Design the plate that holds a gearmotor upright over a patient's knuckles. Datum: the motor shaft's axis; x toward the fingertips, y toward the back of the hand, in mm.

The 37 mm gearbox stands on top, its middle at (-3.5, 6.1). It has a 12 mm boss around the shaft, 6 long, and three M3 threads, 4 deep, at (9.9, -1.7), (-3.5, 21.6) and (-16.9, -1.7). The plate lies on a rail whose back is at y 35.5, with 3.2 mm rivets at (-19, 26.5) and (13, 26.5).

A Hall sensor, 4 wide and 1.5 thick, must sit under the gearbox with its nose 8.5 from the axis, on a bearing of 82.5 degrees from x. Its leads run outward in a 10 mm sleeve, then rise over the back edge.

Torque is up to 1.7 N m; the motor weighs 175 g. 60 a year, indoors.

The gearbox needs a flat seat, and the sensor has to fit beneath it. A 2 mm plate does both: the 1.5 mm sensor lies inside its thickness, in a slot, and the gearbox stays flat on top. An M3 x 5 screw from below then enters the gearbox by 3 mm, short of the thread's end.

I cut it by laser from 5052-H32 and tumble it. The outline is 47.5 x 56.5 mm, which covers the gearbox's whole face and reaches the rail's back.

The boss hole is 12.2 mm, so the boss locates the motor. The sensor slot is 4.2 mm wide and runs from 8 to 31 mm out. It leaves a 1.9 mm web to the boss hole and stays closed at the back edge.

The two rivets are 32 mm apart, so full torque loads each with 1.7 / 0.032 = 53 N.

CAD program (FreeCAD, mm):

```python
"""Motor shelf."""

import math
import FreeCAD as App
import Part
from FreeCAD import Vector

OPEN_ANGLE, SHUT_ANGLE = 45, -60  # the crank at the ends of the controller's stroke
STRIP_T = 2
THIN_T = 1.5
LEG_GAUGE = 9  # rivet line on an angle's leg, from the heel
CORNER_R = 1.5
RIVET_HOLE = 3.3
RIVET_EDGE = 6
M3_CLEAR = 3.4
UPRIGHT_Y = 32  # the face toward the hand
BACK_Y = UPRIGHT_Y + STRIP_T
RAIL_END = 19
RAIL_HEEL = BACK_Y + THIN_T
SHELF_LEFT, SHELF_RIGHT, SHELF_FRONT = -25, 22.5, -21
SHELF_R = 3
SHELF_RIVETS = [(x, RAIL_HEEL - LEG_GAUGE) for x in (SHELF_LEFT + RIVET_EDGE, RAIL_END - RIVET_EDGE)]
GLUE_GAP = 0.1
SENSOR_BEARING = (OPEN_ANGLE + SHUT_ANGLE) / 2 + 90  # square to the crank's mid-stroke: a magnet turns with the shaft below the plate, its north along the crank, so the sensor's output rises as the sine of the angle from there
SENSOR_W = 4
SENSOR_FROM, SENSOR_SLOT_TO, SENSOR_SLOT_R = 8.5, 31, 0.5
SHAFT_OFFSET, SHAFT_BEARING = 7, -60  # from the gearbox's middle
BOSS_D = 12
MOUNT_CIRCLE = 31
MOUNT_ANGLES = (-30, 90, 210)


def polar(radius, angle, centre=(0, 0)):
    return centre[0] + radius * math.cos(math.radians(angle)), centre[1] + radius * math.sin(math.radians(angle))


MOTOR_CENTRE = polar(-SHAFT_OFFSET, SHAFT_BEARING)
MOTOR_SCREWS = [polar(MOUNT_CIRCLE / 2, a, MOTOR_CENTRE) for a in MOUNT_ANGLES]


def upright_edges(shape):
    return [e for e in shape.Edges if e.BoundBox.ZLength > STRIP_T / 2]


def hole(x, y, diameter):
    return Part.makeCylinder(diameter / 2, STRIP_T, Vector(x, y, 0))


shelf = Part.makeBox(SHELF_RIGHT - SHELF_LEFT, RAIL_HEEL - SHELF_FRONT, STRIP_T, Vector(SHELF_LEFT, SHELF_FRONT, 0))
shelf = shelf.makeFillet(CORNER_R, [e for e in upright_edges(shelf) if e.CenterOfMass.x < 0])
shelf = shelf.makeFillet(SHELF_R, [e for e in upright_edges(shelf) if e.CenterOfMass.x > SHELF_RIGHT - 0.01])

holes = [hole(0, 0, BOSS_D + 0.2)]
holes += [hole(x, y, M3_CLEAR) for x, y in MOTOR_SCREWS]
holes += [hole(x, y, RIVET_HOLE) for x, y in SHELF_RIVETS]

slot_w = SENSOR_W + 2 * GLUE_GAP
slot = Part.makeBox(SENSOR_SLOT_TO - SENSOR_FROM + SENSOR_SLOT_R, slot_w, STRIP_T, Vector(0, -slot_w / 2, 0))
slot = slot.makeFillet(SENSOR_SLOT_R, upright_edges(slot))
slot.Placement = App.Placement(
    Vector(*polar(SENSOR_FROM - SENSOR_SLOT_R, SENSOR_BEARING), 0),
    App.Rotation(Vector(0, 0, 1), SENSOR_BEARING),
)

result = shelf.cut(holes + [slot])
Part.show(result)
```
